A robot keeps its axis positions with three AA cells on a circuit board in the side of its base. Service staff change the cells without opening anything else, so the board needs its own closure.

- Seat: the floor of a recess in the cast wall, 74 x 118 mm with 9 mm corners. The datum is its centre.
- M3 threads at (±20, ±53.5).
- Board: 62 x 92 mm, centred, its upper face 5.6 mm above the seat. The cells, 14.5 mm thick, lie in holders on it.
- A 1.5 mm foam gasket goes between, to be squeezed to 1 mm; its screw holes are 5.6 mm.
- Nothing may stand beyond the edge of the base's foot, 39 mm above the seat.
- The base is wiped down and gets knocked.
- 100 a year.

I make this a box of 72 x 116 mm, which leaves 1 mm all round in the recess, and 29 mm deep. On its gasket it ends 30 mm above the seat, well inside the foot's edge. Under the 2.8 mm roof there are 21.6 mm over the board for the cells and their holders.

PC-ABS takes knocks, and moulding gives the screw seats in the same shot. The four M3 screws lie at the short ends, in 7.4 mm grooves that open outward. The walls behind these grooves reach inward to within about 1.4 mm of the board, so the screws could not sit much closer to the middle.

The box and its grooves have 1° of draft, and the grooves draw with the box, so a plain two-part tool does. Only the 3.4 mm screw holes are straight; at 4.5 mm deep they still come off their pins. The floor under each head is 3.5 mm. Feet 1 mm high pass through the gasket's holes to the metal and set its squeeze. The top edge is rounded to 5 mm for wiping.

CAD program (CadQuery, mm):

```python
"""Battery lid. It opens on the cells alone.

The rim lies on z = 0, 1 mm above the seat; the feet reach down to the seat at z = -1, and z points out of the recess.
"""

import math
import cadquery as cq

CLEAR = {3: 3.4, 4: 4.5, 5: 5.5, 6: 6.6, 8: 9, 10: 11, 12: 13.5}
GASKET_GAP = 1


def corners(x, y, centre=(0, 0)):
    return [(centre[0] + i * x / 2, centre[1] + j * y / 2) for i, j in ((-1, -1), (1, -1), (1, 1), (-1, 1))]


BATTERY_LID, BATTERY_CORNER = (72, 116, 29), 8
BATTERY_SCREW, BATTERY_SPOTS = 3, corners(40, 107)
COVER_WALL, WELL_WALL, COVER_SEAT, MOULD_DRAFT = 2.8, 2, 3.5, 1
COVER_GROOVE, GROOVE_RUN = {3: (7.4, 0.9), 4: (10, 1.4)}, 25  # width and corner radius of the groove for a screw
COVER_FOOT = {3: 5.4, 4: 7}


def screw_well(width, floor, radius, length):
    """The drafted well round a cover's screw; it runs out along x."""
    draft = math.radians(MOULD_DRAFT)
    t = radius * math.tan(math.radians((90 - MOULD_DRAFT) / 2))  # from the corner to the ends of its arc
    return (
        cq.Workplane("YZ")
        .moveTo(0, floor)
        .lineTo(width / 2 - t, floor)
        .tangentArcPoint((width / 2 + t * math.sin(draft), floor + t * math.cos(draft)), relative=False)
        .lineTo(width / 2 + 120 * math.tan(draft), floor + 120)
        .lineTo(0, floor + 120)
        .close()
        .revolve(180, (0, 0), (0, 1))
        .faces(">X")
        .wires()
        .toPending()
        .extrude(length)
    )


def at_screws(well):
    """A well at each screw, running outward."""
    return cq.Workplane("XY").newObject(
        [
            well.val().moved(cq.Location(cq.Vector(x, y, 0), cq.Vector(0, 0, 1), math.copysign(90, y)))
            for x, y in BATTERY_SPOTS
        ]
    )


def battery_box(inset):
    return (
        cq.Workplane("XY", origin=(0, 0, -inset))
        .sketch()
        .rect(BATTERY_LID[0] - 2 * inset, BATTERY_LID[1] - 2 * inset)
        .vertices()
        .fillet(BATTERY_CORNER - inset)
        .finalize()
        .extrude(BATTERY_LID[2], taper=MOULD_DRAFT)
        .faces(">Z")
        .edges()
        .fillet(5 - inset)
    )


outside = battery_box(0)
inside = battery_box(COVER_WALL)

groove, corner = COVER_GROOVE[BATTERY_SCREW]
walls = at_screws(screw_well(groove + 2 * WELL_WALL, -20, corner, GROOVE_RUN))
wells = at_screws(screw_well(groove, COVER_SEAT, corner, GROOVE_RUN))


def round_well(edge):
    """Whether an edge is one where a well's wall meets the side or the top of the room."""
    c = edge.Center()
    beside = abs(abs(c.x) - BATTERY_SPOTS[2][0]) < groove / 2 + WELL_WALL + 1
    return beside and c.z > -0.9 and (c.z > 20 or abs(c.y) > 54)


room = inside.cut(walls).edges().filter(round_well).fillet(corner)

r, bore = COVER_FOOT[BATTERY_SCREW] / 2, CLEAR[BATTERY_SCREW] / 2
foot = cq.Solid.makeCone(r - 0.05, r, GASKET_GAP, cq.Vector(0, 0, -GASKET_GAP), cq.Vector(0, 0, 1))
feet = cq.Workplane("XY").pushPoints(BATTERY_SPOTS).eachpoint(lambda loc: foot.moved(loc))
holes = (
    cq.Workplane("XY", origin=(0, 0, -GASKET_GAP))
    .pushPoints(BATTERY_SPOTS)
    .circle(bore)
    .extrude(GASKET_GAP + COVER_SEAT)
)

cover = outside.cut(room).cut(wells).union(feet).cut(holes)

result = cover
```
